Four openings in the walls of a motor's connector box must be kept tight against hosed water, two under receptacle flanges and two under a flat plate, which makes 6,000 seals a year. Each opening is 22.5 mm across, with a recess round it 29 mm across and 1.3 mm deep from the wall's face; the flange or plate is screwed down metal on metal by small M3 screws, and a receptacle's 22 mm tail passes through the middle. The box sits on a motor whose winding reaches 115 °C, and the seal may be opened for service.

The screws close on metal, so the recess alone sets how far the seal is squeezed. A solid rubber ring would need a close thickness and a high force, which M3 screws in a light flange give unevenly. Closed-cell silicone sponge is soft, takes up the tolerances and stands the motor's heat.

At 2 mm thick in a 1.3 mm recess it is squeezed by 35 %. The closed cells stop water even where the pressure is low.

The ring is 28.5 mm outside, which leaves 0.25 mm all round for dropping it in. The bore is 22.5 mm, level with the opening and clear of the tail. That makes a sealing band 3 mm wide.

It is cut from sheet on a steel-rule die, which is cheap enough for a few thousand pieces. One size serves all four openings.

CAD program (FreeCAD, mm):

```python
"""Wall gasket."""

import FreeCAD as App
import Part
from FreeCAD import Vector

GASKET_T = 2
WALL_GASKET_D = 28.5
TAIL_HOLE = 22.5

bore = TAIL_HOLE
outside = WALL_GASKET_D
length = GASKET_T

result = Part.makeCylinder(outside / 2, length).cut(Part.makeCylinder(bore / 2, length))
Part.show(result)
```
